A silica tube stands upright in the lid of a gas vessel. This part presses its foot down through an O-ring, by hand, without tools, because silica cracks if it is overtightened. Heights are from the underside of the tube's foot, all on one axis.

- Tube: 14 mm in diameter; its foot is 20 mm across and 3 mm thick.
- O-ring: 15 mm inside, 2.5 mm cord, on top of the foot.
- Lid: a 20.4 mm bore round the foot up to 4 mm, then an M24×1.5 thread from 7.5 to 14 mm.
- Above the lid stands a flange with a 26 mm bore, from 16 to 58 mm. Fingers reach only what stands above it; later a neck with the same bore goes over that.
- Nitrogen flows down between this part and that bore, to an outlet at 41.5 mm.
- Other parts begin at 87 mm.
- 40 a year.

The thread lies deep in the lid and the fingers stay above 58 mm, so the cap becomes a long sleeve: thread below, grip on top. It is turned, threaded and knurled from 303 stainless bar, which conducts about a tenth of the heat that aluminium would carry down to the lid.

It is 66 mm long and spans 4 to 70 mm. The 10 mm knurled grip therefore stands wholly above the flange. At 21 mm in diameter it is small for a hand, which helps to limit the torque.

The face on the O-ring stops 2 mm above the tube's foot, so the 2.5 mm cord is squeezed by a fifth, and only rubber presses on the foot. By feel alone the hand would have to end a third of a turn after first touch, which at 1.5 mm pitch is the 0.5 mm of squeeze; a third more would double it. A rim therefore stands 1 mm below that face and lands on the lid's ledge at 4 mm, where the 20.4 mm bore ends. From there the hand presses metal on metal, and the silica bears no more. The user's instructions say: turn until the cap stops.

The rim is 20.4 mm inside, like the bore: squeezed, the cord is 2.9 mm wide, and between tube and bore it has 3.2 mm. At 22 mm outside, the rim passes the lid's thread, which is 22.4 mm across its crests. The lid's designer is asked to chamfer the ledge's inner edge by only 0.2 mm, which leaves the rim 0.6 mm to bear on.

Between thread and grip the outside is 19 mm, which leaves the gas 3.5 mm all round; past the grip it has 2.5 mm. The 15 mm bore clears the tube by 0.5 mm a side.

The model, in build123d:

```python
"""Holder cap. Turned by hand before the neck goes on; it presses the tube's foot on its seat through an O-ring.
z = 0 is the face on the O-ring, 5 mm above the underside of that foot; the stop rim stands below it."""

from build123d import *

HOLDER_D = 14
CAP_THREAD = 24
CAP_Z = (327, 392)  # that face and the upper end, in the whole product's heights; only their difference counts here
STOP_RIM, STOP_DEEP = (20.4, 22), 1  # it lands on the lid's ledge, which sets the O-ring's squeeze
CAP_WAIST, CAP_KNURL = 19, 21  # the gas passes down outside them


def half_section(*corners, edge=0.5):
    """The sketch of a turned piece from (diameter, z) corners. Square outside corners get a chamfer: edge, or a third number."""
    points = [Vector(c[0] / 2, c[1]) for c in corners]
    sense = sum(a.cross(b).Z for a, b in zip(points, points[1:] + points[:1]))
    outline = []
    for k, p in enumerate(points):
        before, after = points[k - 1] - p, points[(k + 1) % len(points)] - p
        square = abs(before.dot(after)) < 1e-6 and after.cross(before).Z * sense > 0 and p.X > 0
        size = corners[k][2] if len(corners[k]) > 2 else edge * (square and min(before.length, after.length) > 2.4 * edge)
        outline += [p + before.normalized() * size, p + after.normalized() * size] if size else [p]
    with BuildSketch(Plane.XZ) as sketch:
        Polygon(*(outline if sense > 0 else outline[::-1]), align=None)
    return sketch.sketch


long = CAP_Z[1] - CAP_Z[0]
with BuildPart() as part:
    revolve(half_section(
        (HOLDER_D + 1, 0), (STOP_RIM[0], 0), (STOP_RIM[0], -STOP_DEEP), (STOP_RIM[1], -STOP_DEEP), (STOP_RIM[1], 2.5), (CAP_THREAD, 3.5),
        (CAP_THREAD, 10.5, 0), (CAP_WAIST, 10.5), (CAP_WAIST, long - 10),
        (CAP_KNURL, long - 10, 0), (CAP_KNURL, long), (HOLDER_D + 1, long)), Axis.Z)

result = part.part
```
